At each end of a robot's upper arm, one piece joins the arm's tube to the side port of a joint housing; 6,000 are needed a year. Measured from the port's face, the housing has a recess 111 mm across and 6 mm deep, with ten M4 threads in its floor on a 100 mm circle, at 30° steps with 0° and 180° left out, and an M3 alignment screw that enters radially at 180°, 3.2 mm below the face; the tube is 86 mm outside, is bored to 79 mm for 21 mm, starts 7.5 mm above the face and has a 3 mm cross hole at 0°, 5 mm from its end. The piece bears 150 N m of bending, keeps the tube's distance true, lets wires through its middle, and must come off the housing with the tube still attached.

To come off with the tube attached, the screws must be reached from outside the tube. Their heads sit in 8 mm counterbores that begin at a radius of 46 mm, just beyond the 2.5 mm fillet round the 86 mm neck. With two places empty, 150 N m in the worst direction puts 150 × √((0.87 / 4)² + (0.5 / 6)²) / 0.05 m = 700 N on a screw, which is modest for an M4.

I turn the piece from thick-walled 6061-T6 tube, then drill and anodise it. The open bore passes the wires. The spigot is 110.94 mm across, and only its end face bears, under the screws. The rim stands 0.2 mm off the port's face, so one face alone sets the distance.

A 20 mm lap with a 4 mm wall goes into the tube with 0.04 mm of glue all round. The bending shears that glue by 150,000 / (π × 39.5² × 20) = 1.5 MPa. A pin through the cross hole fixes the angle and backs up the bond.

CAD program (build123d, mm):

```python
"""Upper arm flange."""

import math
from types import SimpleNamespace as Sizes
from build123d import *

PITCH = {2.5: 0.45, 3: 0.5, 4: 0.7, 6: 1, 8: 1, 12: 1.5}  # M8 and M12 are the connectors' fine threads
CLEAR = {2.5: 2.7, 3: 3.4, 4: 4.5, 6: 6.6}
SLIP = 0.03
BOND = 0.04
LEAD = 0.4
FLANGE_RIM = 2
SPIGOT = 6
ALIGN_AT = 3.2
RIM_RELIEF = 0.2  # between a coupling's rim and the face of its seat
LARGE = Sizes(
    name="Large", r=58, port_z=65.2, port_x=70.65, rim_z=102, wall=3,
    cap=[(2.2, 55.4, 127, 0.075), (2.8, 54.5, 134.3, 0), (6, 43, 136.5, 0)], crown=139.5, cap_wall=2.5, label=(40, 108),
    screw=4, bolt_r=50, places=12, twist=12, spigot_r=55.5, keyhole=9, hub_r=45, bolt=16, crest_r=56.9, ring_neck=0.7,
    # size 25 strain wave gear
    gear_z=6, spline_top=16, race_z=18, hat_z=36.7, gear_top=40, pitch_r=32, spline_r=42.5, race_r=44, gear_r=55,
    spline_bolt_r=38.5, gear_bolt_r=51, gear_bolts=12, spline_bolts=16, spline_bolt=25, gear_bolt=30, gear_head="ISO4762", counterbore=8,
    # motor, shaft and cable tube
    stator_r=42.5, stator_z=45, stator_top=81, end_turn=6, gap_r=25, deck=87.5, lead_r=34, lead_slot=(17.5, 9),
    front=(6804, 20, 32, 7), rear=(6805, 25, 37, 7), steady=(6702, 15, 21, 4), front_z=-1, seal=(28, 35),
    rear_boss=Sizes(r=22, length=4), snap_ring=Sizes(groove=38.2, width=2.3, thick=1.5), wave=Sizes(width=3, strip=0.4, free=2.1, newtons=75),
    shaft_bore=16, cam_d=24, cam_flats=21, cam_top=18, collar_d=32, rotor_d=28, tail_d=22, tube=(15, 12), nose=10,
    # brake, encoders and board
    brake=(46, 90), lobe=10, arm_width=8.5, arm_root=10, shim_d=30, clutch_d=32, disc_spring=Sizes(strip=0.55, free=1.35, pair=1.55, newtons=240), circlip=(21, 1.2),
    magnet_d=34.5, sensor_r=13.5, disc_r=30, head_angle=-90, plate_r=38, board_r=49.5, plug_r=44, riser_r=51.7,
    post_r=46.5, posts=(45, 135, 225, 315), pad=(24, 8, 39), power_d=2.1, phase_d=2, loop=44.8, lead_angle=-6, risers=(0.5, -12, 9, 12),
    plugs=[("J1", "Spade lug", -16), ("J7", "Spade lug", -7), ("J2", "Spade lug", -25), ("J8", "Spade lug", -34),
           ("J3", "Bus plug", -58), ("J4", "Bus plug", 5), ("J5", "Large motor plug", 24), ("J6", "Encoder plug", -90)],
    rated=108, peak=150)
UPPER_TUBE = 86
UPPER_WALL = 4
LAP = 20
ARM_FLANGE, ARM_FLANGE_NECK, ARM_SCREW_SEAT = 4.5, 7.5, 2.5
TUBE_PIN_AT = 5
UPPER_LAP_R = UPPER_TUBE / 2 - UPPER_WALL + 0.5


def polar(r, angle, z=0.0):
    return Vector(r * math.cos(math.radians(angle)), r * math.sin(math.radians(angle)), z)


def coupling_angles(s):
    """Evenly spaced, less the two places in line with the alignment screw."""
    return [k * 360 / s.places for k in range(s.places) if k % (s.places // 2)]


def contour(profile):
    """Corners (r, z), (r, z, chamfer) or (r, z, -radius) as points (r, z, radius of the arc that ends there; + is clockwise)."""
    points = []
    for k, (r, z, *edge) in enumerate(profile):
        if not edge:
            points.append((r, z, 0))
            continue
        here = Vector(r, z)
        back, on = ((Vector(*profile[n % len(profile)][:2]) - here).normalized() for n in (k - 1, k + 1))
        leg = edge[0] if edge[0] > 0 else -edge[0] / math.tan(math.radians(back.get_angle(on)) / 2)
        start, end = here + back * leg, here + on * leg
        points += [(start.X, start.Y, 0), (end.X, end.Y, 0 if edge[0] > 0 else math.copysign(edge[0], back.cross(on).Z))]
    return points


def turned(profile):
    """A half section revolved about z."""
    points = contour(profile)
    with BuildPart() as part:
        with BuildSketch(Plane.XZ):
            with BuildLine():
                for start, end in zip(points[-1:] + points, points):
                    if end[2]:
                        RadiusArc(start[:2], end[:2], end[2])
                    else:
                        Line(start[:2], end[:2])
            make_face()
        revolve(axis=Axis.Z)
    return part.part


def drilled(points, way, d, depth):
    """A pattern of plain holes that enter at the points and run along way."""
    return Sizes(points=[Vector(p) for p in points], way=Vector(way), d=d, depth=depth, core=d, core_depth=depth, kind="drill")


def tapped(points, way, d, grip):
    """Tapped holes for screws that go grip deep; tap and drill each run two pitches further."""
    pitch = PITCH[d]
    return Sizes(**vars(drilled(points, way, d, grip + 2 * pitch)) | dict(core=d - pitch, core_depth=grip + 4 * pitch, kind="tap"))


def bores(*patterns):
    """The room that hole patterns take."""
    rooms = []
    for p in patterns:
        step = [(p.d / 2, p.depth), (p.core / 2, p.depth)] if p.core < p.d else []
        hole = turned([(0, 0), (p.d / 2, 0), *step, (p.core / 2, p.core_depth), (0, p.core_depth)])
        rooms += [Plane(at, z_dir=p.way) * hole for at in p.points]
    return rooms


DOWN = (0, 0, -1)
OUT = (1, 0, 0)
IN = (-1, 0, 0)


def spigot_profile(s, rim=FLANGE_RIM):
    """Only the spigot's end face bears, right under the screws; the rim stands clear of the seat."""
    return [(s.spigot_r - SLIP, -SPIGOT, LEAD), (s.spigot_r - SLIP, RIM_RELIEF), (s.r, RIM_RELIEF, 0.2), (s.r, rim, 0.2)]


def spigot_holes(s):
    return dict(align=tapped([(-s.spigot_r, 0, -ALIGN_AT)], OUT, 3, 4.5))


def tube_pin_holes(d, *heights):
    """Every bonded lap has a cross pin, which clocks the axes parallel while the glue sets and keeps the arm on if the bond fails."""
    return drilled([(d / 2, 0, z) for z in heights], IN, 3, 12)


def arm_flange_profile():
    neck, lap, end = UPPER_TUBE / 2, UPPER_LAP_R - BOND, ARM_FLANGE_NECK + LAP
    return [(lap - 4, -SPIGOT, 1), *spigot_profile(LARGE, ARM_FLANGE), (neck, ARM_FLANGE, -2.5), (neck, ARM_FLANGE_NECK), (lap, ARM_FLANGE_NECK),
            (lap, end, 0.8), (lap - 4, end, 1)]


def arm_flange_holes():
    s = LARGE
    return dict(heads=drilled([polar(s.bolt_r, a, ARM_FLANGE + 0.5) for a in coupling_angles(s)], DOWN, s.counterbore, ARM_FLANGE + 0.5 - ARM_SCREW_SEAT),
                screws=drilled([polar(s.bolt_r, a, ARM_SCREW_SEAT) for a in coupling_angles(s)], DOWN, CLEAR[s.screw], ARM_SCREW_SEAT + SPIGOT + 1),
                pin=tube_pin_holes(UPPER_TUBE, ARM_FLANGE_NECK + TUBE_PIN_AT), **spigot_holes(s))


with BuildPart() as part:
    add(turned(arm_flange_profile()))
    add(bores(*arm_flange_holes().values()), mode=Mode.SUBTRACT)

result = part.part
```
